- Turns the main shaft's rotation into the push that closes one pole of a circuit breaker. Levers work in pairs, 26 mm apart, with the pole's link between them.
- Shaft: hexagon, 24 mm across flats. It must drive the lever with very little slack.
- Link pin: 10 mm, 40 mm from the shaft's axis, in line with a corner of the hexagon.
- Spacers of 34 mm and bearing races of 35 mm are clamped against the lever's sides. At an outer pole, a shim of 35 × 45 mm also runs against it.
- Load: the link pushes about 2,000 N on a pair when closed, along a line 15 mm from the shaft's axis.
- Motion: 33° each way, 10,000 times.
- Indoors; five per breaker, 5,000 a year.

Each lever carries half the link's push, 1,000 N, and 1,000 N × 15 mm = 15 N m of torque. A flat plate does this. It is laser-cut from 5 mm S355, then the pin hole is reamed, the hexagon broached and the lever zinc-plated.

The hexagon drives the lever directly, so there is no key to work loose. It also fixes the angle: with the pin on a corner's line, both levers of a pair match when they are slid on.

The hub is 42 mm across. It covers the 34 and 35 mm faces clamped against it and gives the shim a ring 3.5 mm wide to run on. Beyond the hexagon's corners 7 mm of metal remains.

The pin's eye is 20 mm across, with 5 mm round the hole. Pressure on the pin is 1,000 / (10 × 5) = 20 MPa. Straight tangents join eye and hub, so the lever widens toward the shaft, where bending is greatest.

CAD program (OpenSCAD, mm):

```openscad
// Pole lever.

$fn = 96;

MAIN_AF = 24;
LEVER = 40;
LEVER_T = 5;
PIN_D = 10;
RUN = 0.05;

// A lever's outline: an eye of radius r at p, one of s at q, and the tangents between them.
module web(p, r, q, s) {
    hull() {
        translate(p) circle(r);
        translate(q) circle(s);
    }
}

module hex_hole(flats) {
    circle((flats + RUN) / 2 / cos(30), $fn = 6);
}

// An arm with a pin hole, on a hub that fits the main shaft.
module main_lever(t, length, pin) {
    linear_extrude(t)
        difference() {
            web([0, 0], 21, [length, 0], pin / 2 + 5);
            translate([length, 0]) circle(d = pin);
            hex_hole(MAIN_AF);
        }
}

main_lever(LEVER_T, LEVER, PIN_D);
```
